The V-tail of a model plane has two foam panels that rise at 41° from a foam cowl. Design the piece that ties them together through the cowl, at y 535 (aft from the nose).

In that cross-section, with x from the centre plane and z up from the ground line, the panels' middle planes start at x ±29.8, z 99.9 mm. Between them you have the height from z 94.5 to 100.8, and more only in the last 12 mm before each panel, where a fairing on the cowl rises 8 mm over the middle plane. A panel is about 15 mm thick at its root, where it swells over the servo, and 9.8 mm at 56 mm out. A carbon rod crosses each panel 21 mm out; its top is 3.9 mm below the middle plane.

Somebody will knock a tail tip with 10 N, 150 mm out from the root. The foam should not be crushed when that happens. One per plane, 5,000 a year.

The knock gives 10 × 150 = 1,500 N·mm at the root. A flat vee standing across the plane carries that on edge, so it can be laser-cut from 3 mm aluminium 6061-T6 without a bend. It is then tumbled and anodised.

At the root each arm is 5.5 deep: 3 × 5.5² / 6 = 15.1 mm³, which gives 99 MPa, against about 275 at yield. The moment falls outward, so the arm tapers to 3 at its end. It passes the carbon rod with about 1.6 to spare.

The length is set by the foam. Each arm reaches 56 into its panel, and under the knock its edge presses with up to 10 / 168 + 6 × 1,220 / (3 × 56²) = 0.84 MPa. At half that length it would be several times as much. This is still the weak point and should be tested. The middle bar is 5.9 high, which fits the cowl, and the arms' shoulders rise to z 102.0 inside its fairings.

CAD program (FreeCAD, mm):

```python
"""Tail joiner, drawn flat: y here is the height z in the plane, and the thickness (z here) runs forward from the plane's y 535."""

import math
import FreeCAD as App
import Part
from FreeCAD import Vector

COWL_SEAT_Z = 94.5
V_ANGLE, TAIL_ROOT, TAIL_INCIDENCE, TAIL_PIVOT_Y = 41, (29, 100.8), 1.2, 590
JOINER_Y, JOINER_ARM, JOINER_DEPTH, JOINER_T = 535, 56, (5.5, 3), 3  # depth at root and tip; each arm crosses over the carbon rod


def tan(degrees):
    return math.tan(math.radians(degrees))


def both_sides(points):
    """A half outline and its mirror image about u = 0."""
    return [*points, *((-u, v) for u, v in points[::-1] if u)]


TAIL_PLACE = (
    App.Placement(Vector(TAIL_ROOT[0], 0, TAIL_ROOT[1]), App.Rotation(Vector(0, 1, 0), -V_ANGLE))
    * App.Placement(Vector(0, TAIL_PIVOT_Y, 0), App.Rotation(Vector(1, 0, 0), TAIL_INCIDENCE))
    * App.Placement(Vector(0, -TAIL_PIVOT_Y, 0), App.Rotation())
)


def joiner_outline():
    """A vee whose tapered arms lie in the middle planes of the two tail panels."""
    def at(span, high):
        p = TAIL_PLACE.multVec(Vector(span, JOINER_Y, high))
        return p.x, p.z

    (root, tip), rise = (depth / 2 for depth in JOINER_DEPTH), tan(V_ANGLE)
    foot, head = at(0, -root), at(0, root)
    low, high = COWL_SEAT_Z + 0.1, COWL_SEAT_Z + 6
    return both_sides([
        (foot[0] - (foot[1] - low) / rise, low),
        foot,
        at(JOINER_ARM, -tip),
        at(JOINER_ARM, tip),
        head,
        (head[0] - (head[1] - high) / rise, high),
    ])


points = [Vector(u, v, 0) for u, v in joiner_outline()]
joiner = Part.Face(Part.makePolygon(points + points[:1])).extrude(Vector(0, 0, JOINER_T))

result = joiner
Part.show(result)
```
